On top of a drone's thin mast sits a satellite receiver with a built-in compass, and this part joins the two. The mast ends in a flat face of 18 mm diameter with an M3 thread on its axis and a 2 mm dowel 4.5 mm inboard of it, which sets the compass's heading. The receiver weighs 40 g and is 63 mm across; its underside, flat over 50 mm, has a central recess, 8 mm wide and 2 mm deep, two M2.5 threads on a 20 mm radius at 120° and 240° from the outboard direction, and a 3 mm lead that leaves 14 mm outboard of the axis and comes with a JST GH plug on its end, up to 12 mm wide and 4 mm thick. It stands in rain and sun; 150 a year.

A steel plate would disturb the compass, and the load is tiny: 40 g at a 3 g landing is 1.2 N. A disc of phenolic laminate, 2 mm thick, is enough. It is neither magnetic nor conductive, and a router cuts it without tooling.

The disc is 62 mm across, so it covers the receiver's flat underside and stays just inside its rim. A 3.2 mm hole in the middle takes the mast's screw, whose head disappears in the receiver's recess. The dowel's hole is 2.05 mm. Two 2.7 mm holes let screws reach the receiver from below.

The lead drops through a 6 mm hole 14 mm outboard of the axis. Its edge is 2 mm clear of the mast's end face, so the lead isn't pinched. But the plug on the lead, up to 12 mm wide, doesn't pass a 6 mm hole. So a slot 4 mm wide opens the hole to the disc's rim, and the 3 mm lead slips in from the side with its plug on.

With the play in the holes for the mast's screw and dowel the heading can be out by up to 1.6° here. The receiver's screws, 34.6 mm apart with 0.1 mm of play each way, add 0.3°, which makes 1.9°. Compass calibration doesn't find such a fixed turn: the heading has to be checked against a known bearing and the difference entered in the autopilot.

CAD program (CadQuery, mm):

```python
"""Antenna plate."""

import math
import cadquery as cq

SHEET = 2
M3_CLEAR = 3.2
M25_CLEAR = 2.7
DOWEL_D = 2
DOWEL_X = -4.5
RECEIVER_SCREW_R, RECEIVER_LEAD_X = 20, 14
LEAD_SLOT_W = 4  # the lead slips in from the rim, as its plug doesn't pass the hole


def polar(angle, r):
    a = math.radians(angle)
    return (r * math.cos(a), r * math.sin(a))


RECEIVER_SCREWS = [polar(a, RECEIVER_SCREW_R) for a in (120, 240)]

lead_slot = (
    cq.Workplane("XY")
    .moveTo(RECEIVER_LEAD_X, -LEAD_SLOT_W / 2)
    .lineTo(32, -LEAD_SLOT_W / 2)  # out past the rim
    .lineTo(32, LEAD_SLOT_W / 2)
    .lineTo(RECEIVER_LEAD_X, LEAD_SLOT_W / 2)
    .close()
    .extrude(SHEET)
)

result = (
    cq.Workplane("XY")
    .circle(62 / 2)
    .extrude(SHEET)
    .cut(cq.Workplane("XY").circle(M3_CLEAR / 2).extrude(SHEET))
    .cut(cq.Workplane("XY").center(DOWEL_X, 0).circle((DOWEL_D + 0.05) / 2).extrude(SHEET))
    .cut(cq.Workplane("XY").pushPoints(RECEIVER_SCREWS).circle(M25_CLEAR / 2).extrude(SHEET))
    .cut(cq.Workplane("XY").center(RECEIVER_LEAD_X, 0).circle(6 / 2).extrude(SHEET))
    .cut(lead_slot)
)
```
